- This jaw pushes a punch through a card's corner and pulls it back out, in a hand tool.
- Datum: the handles' rivet, 4.8 mm, at 0,0; x toward the hand, y toward this jaw's back; tool open.
- It runs between cheeks 8.5 mm apart, on a 4.9 mm pivot at (−16.8, 9.8) and a 3.7 mm pin at (16.5, 12.8). The pin enters from the rear, slides back 3.6 mm on closing and stops the opening.
- Punch axis: x −45.5, along y. Its 8 mm shoulder is at y 11.0; behind it come a 5 mm neck, 6.1 mm long, and an 8 mm cap. The cut's resultant lies at x −47. The punch must be free to tilt and is hooked in from the front.
- Return spring: 10 mm outside, at x −32.5, ending at y 12.3.
- The opposite jaw's head comes up to y 8 when shut. The stop faces meet near x −7 after 3.25 mm of travel.
- Cutting load: 690 N.
- Quantity: 50,000 a year.

The nose is a cantilever. Its weakest section, 8 mm wide and on average 5.8 mm high just ahead of the pivot lug, sees 690 × 21.5 / 45 ≈ 330 MPa. C45, forged, milled and hardened through to 46 HRC, carries that easily and resists wear where the punch pushes.

The push comes from a rib across the nose at x −47, 0.3 mm high and about 1 mm wide on top. It acts in line with the cut, so a jaw that tilts doesn't cock the punch.

A 5.5 mm fork, open at the front, takes the neck with 0.25 mm a side. A seat milled 0.5 mm into the back leaves the fork 5.8 mm thick at the rib, so the neck has 0.3 mm of end float. The nose is 14 mm wide, to leave metal on both sides of the fork.

The spring sits in a pocket 1 mm deep. The tail slot is open at the rear, and its closed end limits the opening. The heel at y 3.25 takes the closing stop.

CAD program (CadQuery, mm):

```python
"""Punch jaw."""

import cadquery as cq

SCREW_X, SCREW_Y = -16.8, 9.8
SLIDER_X, SLIDER_Y = 16.5, 12.8  # almost as far behind as the screw is in front, which keeps the jaws parallel
STROKE, PLAY = 6.5, 0.1
SCREW_HOLE = 5
SLIDER_HOLE = 3.8
TRACK_Y = SLIDER_Y - PLAY / 2  # spring and cut both load the outer flank of a tail's slot, so its play lies inward
SHANK_W = 8
DRAFT, STOCK, EDGE_R, CORNER_R = 5, 1, 1.5, 2.5
JAW_BACK, TAIL_X = 17.3, 22
HEEL_X, HEEL_Y = -7, STROKE / 2  # the heels of the two jaws meet when the tool is shut
TAIL = [(-13, 5.5), (HEEL_X - 2.5, HEEL_Y - STOCK), (HEEL_X + 3, HEEL_Y - STOCK), (0, 7), (TAIL_X, 8), (TAIL_X, JAW_BACK)]
TAPER_X = (-30.5, -26)  # head and nose narrow to the shank
SHANK_X, SHANK_R = -27, 1  # a small step where the forging's milled sides begin
NOSE_W = 14
NOSE_X, NOSE_Y = -51, 11.3
LUG_X, LUG_Y, LUG_R = -24.5, 4.5, SHANK_R
RIB_X, RIB_W, RIB_Y = -47, 0.5, NOSE_Y - 0.3  # a rib across the nose pushes the punch in line with the cut
SEAT_X, SEAT_Y, SEAT_R = -41, JAW_BACK - 0.5, 10  # milled seat of the punch's cap
PUNCH_X = -45.5
FORK_W = 5.5
SPRING_X = -32.5
POCKET_D = 10.4
POCKET_DEPTH = 1


def across(y):
    """The plane square to the punch at y."""
    return cq.Workplane(cq.Plane(origin=(0, y, 0), xDir=(1, 0, 0), normal=(0, 1, 0)))


def forging(outline, width):
    """A jaw as it leaves the dies, parted at z = 0: wide in front, with stock on the sides of its shank."""
    wide, narrow = width / 2, SHANK_W / 2 + STOCK
    side = cq.Sketch().polygon([*outline, outline[0]]).vertices().fillet(CORNER_R)
    plan = (
        cq.Workplane("XZ")
        .polyline([(-60, 0), (30, 0), (30, narrow), (TAPER_X[1], narrow), (TAPER_X[0], wide), (-60, wide)])
        .close()
        .extrude(30, both=True)
        .edges(cq.selectors.BoxSelector((TAPER_X[0] - 1, -1, narrow - 1), (TAPER_X[1] + 1, 1, wide + 1)))
        .fillet(2 * EDGE_R)
    )
    forged = cq.Workplane("XY").placeSketch(side).extrude(wide + 0.1, taper=DRAFT).intersect(plan)
    top = forged.faces().filter(lambda f: f.normalAt().z > 0.3).vals()
    rim = forged.edges().filter(lambda e: sum(any(e.isSame(k) for k in f.Edges()) for f in top) == 1)
    return rim.fillet(EDGE_R).mirror("XY", union=True)


def punch_forging():
    inner, lug = NOSE_Y - 1.5 * STOCK, LUG_X - STOCK
    return forging([(NOSE_X, inner), (lug, inner), (lug, LUG_Y), *TAIL, (NOSE_X, JAW_BACK)], NOSE_W)


def shank_cuts():
    """What is machined from both jaws: the shank's sides, the heel, the pivot hole and the tail's slot."""
    sides = (
        cq.Workplane("XY")
        .box(60, 50, 10, centered=(False, True, False))
        .edges("|Y")
        .fillet(SHANK_R)
        .translate((SHANK_X, 0, SHANK_W / 2))
    )
    profile = (
        cq.Workplane("XY")
        .moveTo(HEEL_X, HEEL_Y - 2.5)
        .rect(10, 5)
        .moveTo(SCREW_X, SCREW_Y)
        .circle(SCREW_HOLE / 2)
        .moveTo(TAIL_X, TRACK_Y)
        .slot2D(2 * (TAIL_X - SLIDER_X) + SLIDER_HOLE, SLIDER_HOLE)  # the pin meets its end when open
    )
    return profile.extrude(SHANK_W / 2, both=True).union(sides).union(sides.mirror("XY"))


jaw = punch_forging().cut(shank_cuts())

# the nose's face ahead of the rib, behind it and on it, and the cap's seat
for end, length, y in ((RIB_X - RIB_W / 2, 10, NOSE_Y), (LUG_X, LUG_X - RIB_X - RIB_W / 2, NOSE_Y), (LUG_X, 30, RIB_Y)):
    jaw = jaw.cut(
        cq.Workplane("XY")
        .box(length, 10, 2 * NOSE_W)
        .edges("|Z")
        .fillet(LUG_R)
        .translate((end - length / 2, y - 5, 0))
    )
jaw = jaw.cut(
    cq.Workplane("XY")
    .moveTo(NOSE_X, SEAT_Y + SEAT_R)
    .slot2D(2 * (SEAT_X - NOSE_X) + 2 * SEAT_R, 2 * SEAT_R)
    .extrude(NOSE_W, both=True)
)

jaw = jaw.cut(across(RIB_Y).moveTo(NOSE_X, 0).slot2D(2 * (PUNCH_X - NOSE_X) + FORK_W, FORK_W).extrude(10))
jaw = jaw.cut(across(NOSE_Y).moveTo(SPRING_X, 0).circle(POCKET_D / 2).extrude(POCKET_DEPTH))

result = jaw
```
